Needed: a straight beam that carries two geared rotors in their ducts. Distances run from its middle; "inboard" is toward the craft's centre.

- At the middle it drops into a slot in a web 4 mm thick.
- At ±69 mm, rotor holders 6 mm wide straddle it from above. They must be placed along it within about 0.2 mm.
- Slot and saddles are 4.4 mm wide, from 1.8 mm inboard to 2.6 mm outboard of the beam's line.
- Elsewhere it passes 5.3 mm notches in the duct walls and 5.2 mm square holes at ±136.5 mm.
- Braces 3 mm thick cross under it at ±140 mm, at 45 degrees.
- Each rotor lifts 0.43 N and turns at up to 100 Hz, which must not excite the beam.

Four a year; mass is critical.

Strength is no issue: 0.43 N x 69 mm on the smallest section, 4.2 x 5 mm, is only 1.7 MPa. Vibration is, so the beam fills the holes it passes through: a solid cedar stick of 5 x 5 mm. I estimate that a drive rocks on it at 140 Hz or more; that needs a test.

Three notches, 0.8 mm deep, are cut in the inboard face. They narrow the beam to 4.2 mm for the slot and saddles, and their ends locate the parts lengthwise. The middle one is 4.2 mm wide and the outer two 6.2 mm, each with 0.2 mm of play. The outboard face stays unbroken.

The stick is sawn to 288 mm, so it covers nearly all of each slanting seat. All notches are routed in one set-up, which keeps the rotor spacing true.

The model, in CadQuery:

```python
"""Beam. +y faces the craft's middle. Its notches place it on the spar, the 4 mm web, and each holder in the centre of its duct."""

import cadquery as cq

SNUG = 0.2  # lengthwise play in each notch, kept small for the propellers' tip gap
ROTOR_Y = 69
BEAM_L = 288
BEAM_W = 5
BEAM_H = 5
BEAM_NOTCH = 0.8  # in its inboard face, for the spar and each holder
SPAR_T = 4
HOLDER_W = 6
BEAM_NOTCHES = [(-ROTOR_Y, HOLDER_W + SNUG), (0, SPAR_T + SNUG), (ROTOR_Y, HOLDER_W + SNUG)]  # middle, width

beam = cq.Workplane("XY").box(BEAM_L, BEAM_W, BEAM_H)
for x, width in BEAM_NOTCHES:
    notch = cq.Workplane("XY").box(width, 2 * BEAM_NOTCH, BEAM_H).translate((x, BEAM_W / 2, 0))
    beam = beam.cut(notch)

result = beam
```
